The top of a sampling needle needs a cap that seals it and joins it to two tubes. Water with trace organics, methanol and purge gas pass through, at up to 0.2 MPa and 90 °C, and nothing may be absorbed or given off.

Datum is the top face of the needle block, on the needle's axis. The block is a 35 mm round with four flats, at the front, rear and both sides, 29 mm across. The needle, 1.6 mm outside, stands 4 mm out of it. Round the needle sits a PTFE ferrule, 5 mm across and 3 mm long, of which the lowest 1 mm lies in the block. The cap must squeeze it so that it grips and seals. The block has M3 threads, 5 mm deep, at (−9, −9) and (9, 9).

Both tubes come in M6 face-seal fittings with 6 mm stems, one at the front and one at the rear. A cover lies 16.5 mm above the datum. The needle must be replaceable. Make 120 a year.

Sample touches every inner face, so the cap is 316 stainless steel, milled from bar and passivated. It is 29 mm square, flush with the flats of the block below, with 6 mm corner radii; its corners stand 0.5 mm out past the block's round.

The ferrule does the sealing, so the cap must not bottom on the block. Its seat is 1.5 mm deep. With 1 mm of the ferrule in the block, that leaves a 0.5 mm gap, and all the force of the two screws goes into the ferrule. Undoing them frees the needle.

Above the seat, a 1.7 mm bore takes the needle and ends 3.5 mm up in a shoulder, which sets the needle's height. A 1 mm hole leads on to a 2 mm cross passage between the two M6 ports. The ports lie at mid-height of the 12 mm cap, with 3 mm of metal above and below their threads. The screws stand in opposite corners, clear of the ports. With the gap, the cap's top is at 12.5 mm, which leaves room for low screw heads under the cover.

CAD program (CadQuery, mm):

```python
"""Needle cap. Its underside is z = 0, which lies 0.5 mm above the needle block's top face. The needle stops on a shoulder below the cross passage."""

import cadquery as cq

CLEAR = {3: 3.4, 4: 4.5, 5: 5.5, 6: 6.6}
PITCH = {3: 0.5, 4: 0.7, 5: 0.8, 6: 1, 8: 1.25}
TAP_DRILL = {3: 2.5, 4: 3.3, 5: 4.2, 6: 5, 8: 6.8}
NEEDLE_FLATS = 29
NEEDLE_CAP_H, NEEDLE_CAP_R, SAMPLE_PORT_Z, NEEDLE_STOP, NEEDLE_CAP_SCREWS = 12, 6, 6, 3.5, [(-9, -9), (9, 9)]
FERRULE_D = 5
FERRULE_L = 3
INNER_NEEDLE = (1.6, 0.3, 409, 552)
PORT_THREAD = 6
PORT_DEPTH = 7.5
PASSAGE_D = 2
CAPILLARY_BORE = 1


def hole(body, face, origin, d, depth=None):
    return body.faces(face).workplane(origin=origin).hole(d, depth)


def tapped(body, face, origin, d, depth):
    """Blind threads, drilled three pitches deeper."""
    body = hole(body, face, origin, d, depth)
    return hole(body, face, origin, TAP_DRILL[d], depth + 3 * PITCH[d])


SAMPLE_PORT = (0, 0, SAMPLE_PORT_Z)

under = (0, 0, 0)
cap = (
    cq.Workplane("XY")
    .box(NEEDLE_FLATS, NEEDLE_FLATS, NEEDLE_CAP_H, centered=(True, True, False))
    .edges("|Z")
    .fillet(NEEDLE_CAP_R)
)
cap = hole(cap, "<Z", under, FERRULE_D, FERRULE_L / 2)
cap = hole(cap, "<Z", under, INNER_NEEDLE[0] + 0.1, NEEDLE_STOP)
cap = hole(cap, "<Z", under, CAPILLARY_BORE, SAMPLE_PORT_Z)
for side in (">Y", "<Y"):
    cap = tapped(cap, side, SAMPLE_PORT, PORT_THREAD, PORT_DEPTH)
cap = hole(cap, ">Y", SAMPLE_PORT, PASSAGE_D)
cap = cap.faces(">Z").workplane(origin=(0, 0, 0)).pushPoints(NEEDLE_CAP_SCREWS).hole(CLEAR[3])

result = cap
```
